Arc gas from a 690 V circuit breaker collects under a steel hood and should leave only through the hood's sides. At the rear, a gap between hood and casing opens straight above the busbar terminals. This part shuts that gap and shields the hood's rear wall from the gas.

Heights are from the casing's top face, widths from the middle.

- The hood's rear wall starts 0.5 mm up. Its inside is 5.5 mm behind the casing's rear face.
- The hood's side walls are 202.5 mm out on the inside, and its roof lining is 83 mm up.
- Barriers between the terminals end 11.3 mm below the top face.
- The casing's rear face has pilot holes, 2.9 mm wide and 9.5 deep, 5.5 below the top face at ±47.5 and ±142.5.
- The hood lifts straight off for inspection while this part stays.
- Hot, ionised gas reaches it at every break, up to 80 kA.
- 3,000 are needed a year.

One flat sheet can do both jobs if it overlaps the casing and runs up inside the hood. GPO-3, a glass-polyester laminate, suits it: it insulates and resists arcs and tracking. It is routed and drilled from sheet, so it needs no mould.

- **Thickness 5 mm:** it nearly fills the 5.5 mm gap. The 0.5 mm left lets the hood slide up past it.
- **Width 404.4 mm:** 0.3 mm clear of each side wall.
- **Height 93.8 mm:** it starts 11 mm below the casing's top, which leaves 0.3 mm above the terminal barriers, and ends 0.2 mm under the roof lining. Only gaps of 0.2 to 0.5 mm remain for gas.
- **Holes:** four of 4 mm, for 3.5 mm tapping screws. They sit in the overlap, below the hood's edge, so the screw heads don't foul the hood.

The part in FreeCAD (millimetres):

```python
"""Back liner. It lines the hood's rear wall and shuts the gap between hood and casing, so that no gas blows down onto the terminals.

Drawn flat: x is the width from the middle, y the height, with the casing's top face at y = 311, and z the thickness."""

import FreeCAD as App
import Part
from FreeCAD import Vector


def about(middle, half):
    return middle - half, middle + half


def row(count, pitch, middle=0):
    return [middle + (i - (count - 1) / 2) * pitch for i in range(count)]


POLE_PITCH = 95
POLE_X = row(4, POLE_PITCH)
HOOD_HALF = 204
HOOD_TOP = 397
HOOD_T = 1.5
LINER_T = 1.5
LINER_HOLE = 4
BACK_LINER_T, BACK_LINER_Z, BACK_LINER_SCREWS = 5, 300, [(x, 305.5) for x in POLE_X]
SUPPORT_TOP = HOOD_TOP - HOOD_T - LINER_T


def plate(thickness, u, v, radius, d, spots):
    """A flat piece on z = 0."""
    part = Part.makeBox(u[1] - u[0], v[1] - v[0], thickness, Vector(u[0], v[0], 0))
    corners = [e for e in part.Edges if abs(e.Length - thickness) < 1e-6]
    part = part.makeFillet(radius, corners)
    holes = [Part.makeCylinder(d / 2, thickness + 2, Vector(x, y, -1)) for x, y in spots]
    return part.cut(holes)


result = plate(
    BACK_LINER_T,
    about(0, HOOD_HALF - HOOD_T - 0.3),
    (BACK_LINER_Z, SUPPORT_TOP - 0.2),
    1,
    LINER_HOLE,
    BACK_LINER_SCREWS,
)
Part.show(result)
```
